Users open our clean-air bench by swinging up a clear front leaf with one hand. This is the knob they pull.

- Leaf: acrylic, 5 mm thick, with a 4.5 mm hole 19 mm from its right edge and 16 mm from its lower edge. The knob sits on the outer face, which is the datum.
- An M4 screw comes through the hole from behind and stands 6.2 mm out of that face.
- The leaf turns 180° about a hinge axis 190 mm above the hole. It then lies folded against a second flat leaf, with 14 mm between the two outer faces and the knob in that gap. The knob must not touch the second leaf.

The pull is at most 10 N, in any direction, often with a damp glove. Fingers need something to hook behind. The room is at 10 to 40 °C, and hands may carry 70% ethanol. Yearly need: 1,000.

The folded leaves leave 14 mm, so the knob is 13 mm high and clears the second leaf by 1 mm. Within that height it still needs a place for fingertips. A cove of 2.5 mm radius cuts the neck to 8 mm under an 18 mm head, so the head overhangs the neck by 5 mm all round.

The base is 13 mm across. Round the 4.5 mm hole it bears on a ring 4.25 mm wide, which spreads the screw's clamping on the acrylic. The head's outer edge is rounded 3.5 mm and its lower edge 1 mm, for the hand.

I turn it from 303 stainless bar in one set-up and polish it. This grade cuts freely and needs no plating against wet gloves and ethanol.

The M4 thread is 8 mm deep for a screw that enters 6.2 mm. It runs through the neck, which leaves a 2 mm wall there. With 10 N at the top, the neck sees 10 × 8/47 = 1.7 MPa.

The part in OpenSCAD (millimetres):

```openscad
// Knob.

$fn = 96;

KNOB_D = 18;
KNOB_H = 13;
KNOB_BASE = 13;
KNOB_NECK = 8;
KNOB_CROWN = 3.5;
KNOB_EDGE = 1;
KNOB_COVE = (KNOB_BASE - KNOB_NECK) / 2;
KNOB_DRILL = 10;
KNOB_TAP = 8;
eps = 0.01;

function arc(centre, r, from, to) =
    let (steps = ceil($fn * abs(to - from) / 360))
    [for (i = [0 : steps])
        let (a = from + (to - from) * i / steps)
        centre + r * [cos(a), sin(a)]];

module turned(profile) {
    rotate_extrude()
        polygon(profile);
}

base = KNOB_BASE / 2;
head = KNOB_D / 2;
cove = KNOB_COVE;

module knob() {
    difference() {
        turned(concat(
            [[0, KNOB_H], [0, 0], [base, 0]],
            arc([base, 2 * cove], cove, 270, 90),
            arc([head - KNOB_EDGE, 3 * cove + KNOB_EDGE], KNOB_EDGE, -90, 0),
            arc([head - KNOB_CROWN, KNOB_H - KNOB_CROWN], KNOB_CROWN, 0, 90)
        ));
        turned([
            [0, -eps], [2, -eps], [2, KNOB_TAP], [1.65, KNOB_TAP],
            [1.65, KNOB_DRILL], [0, KNOB_DRILL + 0.6]
        ]);
    }
}

knob();
```
